This is the upper shell of a toy's hand-held remote, 100,000 a year, used indoors by children. It closes on a back shell along a flat joint, the datum, whose outline is 159 mm long and up to 74 mm wide. Four screws arrive from the back, 21 mm to each side at 144 mm from the tail and 11 mm to each side at 11 mm. Each comes through the floor of a socket in the back shell, 1 mm below the joint, which takes the tip of a 5.2 mm post. One socket fits its post and the one diagonally opposite is a slot, so that these two line the shells up; the other two leave 0.3 mm of play. A rubber mat, 1.15 mm thick, lies on a circuit board whose top is 5 mm above the joint. Its 22 keys fill a field 49 mm wide, from 38 to 144 mm, and rise to 11.6 mm. Board and mat have 5.5 mm holes on the centre line at 34 and 105 mm. A 5 mm lamp looks out of the nose, centred on the joint. A cover plate, 1.4 mm thick, surrounds the keys, with a moulding mark at 105 mm on its back.

The keys set the height: with the face 9 mm above the joint they stand 1.7 mm above the cover plate. The shell is white ABS, injection moulded with 1.8 mm walls. Each key has its own opening with 0.25 mm of play all round, so a pressed key cannot catch on its neighbour.

Two posts pass through the holes in mat and board and keep the keys centred in their openings. Three ribs reach down to the mat and hold it on the board, so that it does not lift between key presses. Four longer posts take the screws.

The cover plate lies in a recess 0.5 mm deep, which hides the foot of its edge; the other 0.9 mm stands above the face. A pocket 0.6 mm deeper clears its moulding mark. Half of a 5.15 mm hole in the nose takes the lamp, and the back shell has the other half, so no side core is needed. The raised tail plate and the scored lines are decoration.

CAD program (CadQuery, mm):

```python
"""Remote front."""

import math
import cadquery as cq

DRAFT = 0.7
GROOVE_WIDTH, GROOVE_DEPTH = 1.1, 0.6
SCREW_PILOT = 2.05  # tapping screws
POST_D = 5.2
LEAD_IN = 0.3
GATE_ROOM = 0.6  # left free before the vestige of a pin gate
REMOTE_OUTLINE = [(12, 0), (21, 5), (35, 49), (29.5, 68), (30, 94), (37, 112), (31, 148), (13, 159)]
REMOTE_FRONT, REMOTE_WALL = 9, 1.8
FACEPLATE = [(0, 33), (18.5, 39), (22.5, 103), (28, 113), (24.5, 137.5), (6, 150), (5.5, 154)]
TAIL_PLATE = [(0, 30.5), (16, 35.5), (11, 6)]
KEY_ROWS = (93, 80, 67)
REMOTE_SCREWS, REMOTE_POSTS = [(21, 144), (11, 11)], [(0, 105), (0, 34)]
KEY_SKIRT = 2.1
MAT_THICK = 1.15
MAT_RIBS = [(16, 29.5), (19, 102.3), (13, 145.2)]
SLOPE = math.tan(math.radians(DRAFT))


def both(points):
    """One side's points, followed by their mirror images in reverse."""
    return [*points, *((-x, y) for x, y in reversed(points) if x)]


def outline(points, corner, grow=0.0):
    """A wire through the corners, its sides moved outward by grow. corner: their radius; where the sides are short it is less."""
    spots, count = [cq.Vector(*p) for p in points], len(points)
    if sum(spots[k - 1].cross(spots[k]).z for k in range(count)) < 0:
        spots = spots[::-1]
    ways = [(spots[(k + 1) % count] - spots[k]).normalized() for k in range(count)]
    outward = [cq.Vector(w.y, -w.x) for w in ways]
    spots = [spots[k] + (outward[k - 1] + outward[k]) * (grow / (1 + ways[k - 1].dot(ways[k]))) for k in range(count)]
    sides = [(spots[(k + 1) % count] - spots[k]).Length for k in range(count)]
    turns = [math.acos(max(-1, min(1, ways[k - 1].dot(ways[k])))) for k in range(count)]
    wanted = [corner * math.tan(turn / 2) for turn in turns]
    share = [min(1, 0.96 * sides[k] / (wanted[k] + wanted[(k + 1) % count] + 1e-9)) for k in range(count)]
    cuts = [wanted[k] * min(share[k - 1], share[k]) for k in range(count)]
    edges = []
    for k, spot in enumerate(spots):
        if cuts[k] > 1e-3:
            edges.append(cq.Edge.makeTangentArc(spot - ways[k - 1] * cuts[k], ways[k - 1], spot + ways[k] * cuts[k]))
        edges.append(cq.Edge.makeLine(spot + ways[k] * cuts[k], spots[(k + 1) % count] - ways[k] * cuts[(k + 1) % count]))
    return cq.Wire.assembleEdges(edges)


def slab(rim, z0, z1, taper=0.0):
    """The outline, extruded from z0 up to z1; it narrows on the way by taper degrees."""
    return cq.Solid.extrudeLinear(rim.moved(cq.Location(cq.Vector(0, 0, z0))), [], cq.Vector(0, 0, z1 - z0), taper)


def edges_at(solid, z):
    """The edges that lie level at z."""
    return [edge for edge in solid.Edges() if all(abs(edge.positionAt(t).z - z) < 1e-3 for t in (0, 0.5, 1))]


def posts(places, top, root):
    """Screw posts, with their tips at top. They are cored all along, so that no lump stands behind the wall."""
    r, pilot, long = POST_D / 2, SCREW_PILOT / 2 + 0.025, root - top
    profile = [(pilot + LEAD_IN, 0), (r - LEAD_IN, 0), (r, LEAD_IN), (r + (long - LEAD_IN) * SLOPE, long), (pilot - (long - LEAD_IN) * 0.0096, long), (pilot, LEAD_IN)]
    return [
        cq.Workplane("XZ", origin=(x, y, top)).polyline(profile).close().revolve(360, (0, 0, 0), (0, 1, 0))
        for x, y in places
    ]


def mat_rib(x, y, z0, z1):
    """A rib across the remote that widens toward z1 by the draft."""
    high, more = z1 - z0, (z1 - z0) * SLOPE
    return cq.Workplane("XZ", origin=(0, y + 0.6, z0)).wedge(
        2 * x, high, 1.2, -more, -more, 2 * x + more, 1.2 + more, centered=(True, False, True)
    )


def mirrored(places):
    return [(way * x, y) for x, y in places for way in (1, -1)]


KEY_BOARD_TOP = REMOTE_FRONT - REMOTE_WALL - KEY_SKIRT - 0.1
EMITTER_Y = REMOTE_OUTLINE[-1][1] - 7.6


def key_faces(grow):
    """The 22 keys."""
    side = [[(12, 135), (17.5, 127), (12, 118), (10.5, 127)], [(9.5, 141.5), (11.5, 143.3), (21.5, 136), (22.5, 128.5), (17, 135.5)], [(21.5, 122), (24.5, 122), (24, 109), (15.5, 108), (19.5, 115)],
            *([(15.5, y + 5.5), (19 - 0.5 * k, y + 5.5), (19 - 0.5 * k, y - 5), (9, y - 5)] for k, y in enumerate(KEY_ROWS))]
    middle = [both([(0, 143.5), (7, 138.5), (7, 136)]), both([(0, 110), (7, 115.5), (7, 118)]), *(both([(0, y - 5.5), (9, y + 2), (9, y + 4.5)]) for y in KEY_ROWS), both([(0, 38), (9.5, 41.5), (9.5, 46)])]
    shapes = [*side, *([(-x, y) for x, y in shape] for shape in side), *middle]
    rounds = [(0, 127, 6.4), (0, 54.5, 4), (12.5, 53, 4), (-12.5, 53, 4)]
    return [
        *(outline(shape, 1.4 + grow, grow) for shape in shapes),
        *(cq.Wire.makeCircle(r + grow, cq.Vector(x, y, 0), cq.Vector(0, 0, 1)) for x, y, r in rounds),
    ]


def remote_form(wall):
    depth = REMOTE_FRONT
    levels = [(-int(bool(wall)), -wall), (depth - 4 - wall * 0.4, -wall - depth * 0.025), (depth - wall, -wall * 0.4 - 4.2)]
    rims = [outline(both(REMOTE_OUTLINE), 4, grow).moved(cq.Location(cq.Vector(0, 0, z))) for z, grow in levels]
    solid = cq.Solid.makeLoft(rims, True)
    form = cq.Workplane(obj=solid)
    if wall:
        form = form.newObject([edge for z, _ in levels[1:] for edge in edges_at(solid, z)]).fillet(wall)
    return form


screws, top = mirrored(REMOTE_SCREWS), REMOTE_FRONT
ribs = [mat_rib(x, y, KEY_BOARD_TOP + MAT_THICK, 12) for x, y in MAT_RIBS]  # they hold the mat on the board

room = remote_form(REMOTE_WALL)
for part in [*posts(screws, 0, 12), *posts(REMOTE_POSTS, KEY_BOARD_TOP - 2.6, 12), *ribs]:
    room = room.cut(part)

shell = (
    remote_form(0)
    .union(cq.Workplane(obj=slab(outline(both(TAIL_PLATE), 1.5), top - 0.5, top + 1, 20)))
    .cut(cq.Workplane(obj=slab(outline(both(FACEPLATE), 1.5, 0.1), top - 0.5, top + 2)))
    .cut(cq.Workplane(obj=slab(outline(both([(1.8, 13), (2.8, 25)]), 0.5), top, top + 2)))
)
for way in (1, -1):
    groove = (
        cq.Workplane(origin=(0, 0, top - GROOVE_DEPTH))
        .polyline([(way * 21, 18), (way * 28.5, 48), (way * 24.5, 64)])
        .offset2D(GROOVE_WIDTH / 2)
        .extrude(GROOVE_DEPTH + 1)
    )
    shell = shell.cut(groove)

shell = shell.cut(room)
for post in posts(screws, -1, 1):
    shell = shell.union(post)

# for the faceplate's gate
gate_x, gate_y = REMOTE_POSTS[0]
gate_deep = 0.5 + GATE_ROOM
gate = cq.Solid.makeCone(
    1.5, 1.5 + gate_deep * math.tan(math.radians(15)), gate_deep, cq.Vector(gate_x, gate_y, top - gate_deep), cq.Vector(0, 0, 1)
)
emitter = cq.Workplane("XZ", origin=(0, EMITTER_Y, 0)).circle(5.15 / 2).extrude(-10)
keys = cq.Compound.makeCompound([slab(face, 5, 12) for face in key_faces(0.25)])

result = shell.cut(cq.Workplane(obj=gate)).cut(emitter).cut(cq.Workplane(obj=keys))
```
